Design the lid over a 400 V motor's terminals, for outdoor use at IP65 and 6,000 pieces a year. Its open edge is the datum. It sits on a ring gasket, 78.8 to 84.8 mm in diameter, round a rim that rises 1.9 mm into the lid. Two posts, 8.4 mm across and tapped M4, stand at (0, ±35) and end 8.1 mm above the datum; they must stop the lid. An 8.5 mm cable enters from above through an M16x1.5 gland. Its jacket ends 14 mm below the lid's top, and the loose cores need 40 mm from there to the terminals, 7.4 mm above the datum. The lid needs its own earth screw. Height is limited to 75 mm.

The lid must be tough, take a gland thread and be earthed, so it is die-cast A380. It is 84.8 mm across at the edge, where the wall is 2.6 mm thick. At 66.7 mm high it leaves 45 mm for the cores.

Long screws through the roof would cross the wiring space. Instead, two recesses run down the sides to ledges 10.7 mm above the edge. The ledges are 2.6 mm thick and rest on the posts, and short M4 screws are driven from above. The recesses are open along the die's pull, so no slides are needed. The screw holes lead into the terminal space, so sealing washers go under the heads.

The roof is 5 mm thick, which gives the gland just over three turns of thread. A boss under it is tapped M4 for the earth screw. The inside has 1.2° of draft. A shallow groove crosses the top.

The part in build123d (millimetres):

```python
"""Motor cover."""

from math import radians, tan
from build123d import *

CLEAR = {4: 4.5, 5: 5.5}  # ISO 273 holes
PITCH = {3: 0.5, 4: 0.7, 5: 0.8, 6: 1, 10: 1.5}
DRAFT, SHORT_DRAFT, ROOT = 1.2, 3, 0.8
PORT_D = 16
HOOD_D, HOOD_H, HOOD_WALL, HOOD_TOP, LEDGE = 84.8, 66.7, 2.6, 5, 10.7
FLUTE_D = 11.6
POSTS = [(0, -35), (0, 35)]
GLAND = (-19, -16)
BOND, BOND_Z, BOND_TAP = (20, -12), HOOD_H - HOOD_TOP - 6, 6.5  # the motor cover's own earth
FLIP = Rot(X=180)


def level(z):
    return Plane.XY.offset(z)


def ring_section(points):
    with BuildSketch(Plane.XZ) as sketch:
        Polygon(*[(d / 2, z) for d, z in points], align=None)
    return sketch.sketch


def drafted(outline, start, end, angle=SHORT_DRAFT, edge=0):
    """A prism that narrows from height start to height end, where its edge is rounded; a number is a diameter."""
    with BuildPart() as prism:
        with BuildSketch(level(start)):
            add(outline) if isinstance(outline, Sketch) else Circle(outline / 2)
        extrude(amount=end - start)
        draft(prism.faces().filter_by(Plane.XY, reverse=True), level(start), angle if end > start else -angle)
        if edge:
            fillet(edges_at(prism, end), edge)
    return prism.part


def core_hole(d, depth, pitch=0):
    """Diameter, full depth and tip depth of the drill under a blind tapped or reamed hole."""
    core, end = (d - pitch, depth + 1.6 * pitch) if pitch else (round(d - 0.2, 1), depth + 0.6)
    return core, end, end + core / 2 * tan(radians(20))


def blind(d, depth, pitch=0):
    """A tapped or reamed hole, downward from z = 0."""
    core, end, tip = core_hole(d, depth, pitch)
    with BuildPart() as hole:
        revolve(ring_section([(0, -tip), (core, -end), (core, -depth), (d, -depth), (d, 0), (0, 0)]), Axis.Z)
    return hole.part


def edges_at(part, z):
    return [e for e in part.edges() if abs(e.bounding_box().min.Z - z) + abs(e.bounding_box().max.Z - z) < 0.02]


def roots(part, z):
    """The edges at which bosses stand on the faces at that height."""
    floors = [face for face in part.faces().filter_by(Plane.XY) if abs(face.center().Z - z) < 0.01]
    return [edge for face in floors for wire in face.inner_wires() for edge in wire.edges()]


def hood_recess(grow=0):
    with BuildSketch() as recess:
        Polygon((-7, 31), (7, 31), (11, 46), (-11, 46), align=None)
        fillet(recess.vertices(), 3)
        if grow:
            offset(amount=grow)
    return recess.sketch


def hood_casting():
    with BuildPart() as room:
        add(drafted(HOOD_D - 2 * HOOD_WALL, 0, HOOD_H - HOOD_TOP, DRAFT, 3))
        with PolarLocations(0, 2):
            add(drafted(hood_recess(HOOD_WALL + 1.4), HOOD_H, LEDGE - HOOD_WALL, DRAFT), mode=Mode.SUBTRACT)
        fillet([e for e in room.edges(Select.NEW) if e.bounding_box().max.Z > LEDGE], 1.5)
    with BuildPart() as hood:
        add(drafted(HOOD_D, 0, HOOD_H, 0.6, 7))
        with PolarLocations(0, 2):
            add(drafted(hood_recess(), HOOD_H, LEDGE, DRAFT), mode=Mode.SUBTRACT)
        fillet([e for e in hood.edges(Select.NEW) if e.bounding_box().max.Z > LEDGE + 1], 3)
        with Locations(*POSTS):  # flutes for the screws' heads
            add(drafted(FLUTE_D, HOOD_H, LEDGE, DRAFT), mode=Mode.SUBTRACT)
        with BuildSketch(Plane.XZ) as groove, Locations((0, HOOD_H)):
            Polygon((-3, -2.5), (3, -2.5), (8, 1), (-8, 1), align=None)
            fillet(groove.vertices().group_by(Axis.Y)[0], 4)
        extrude(amount=HOOD_D / 2, both=True, mode=Mode.SUBTRACT)
        add(room, mode=Mode.SUBTRACT)
        add(Pos(BOND) * drafted(10, HOOD_H - HOOD_TOP, BOND_Z))
        fillet(roots(hood, HOOD_H - HOOD_TOP), ROOT)
    return hood.part


with BuildPart() as hood:
    add(hood_casting())
    with Locations(*POSTS):
        Hole(CLEAR[4] / 2)
    with Locations((*GLAND, HOOD_H)):
        Hole(PORT_D / 2, HOOD_TOP + 1)
    add(Pos(*BOND, BOND_Z) * FLIP * blind(4, BOND_TAP, PITCH[4]), mode=Mode.SUBTRACT)

result = hood.part
```
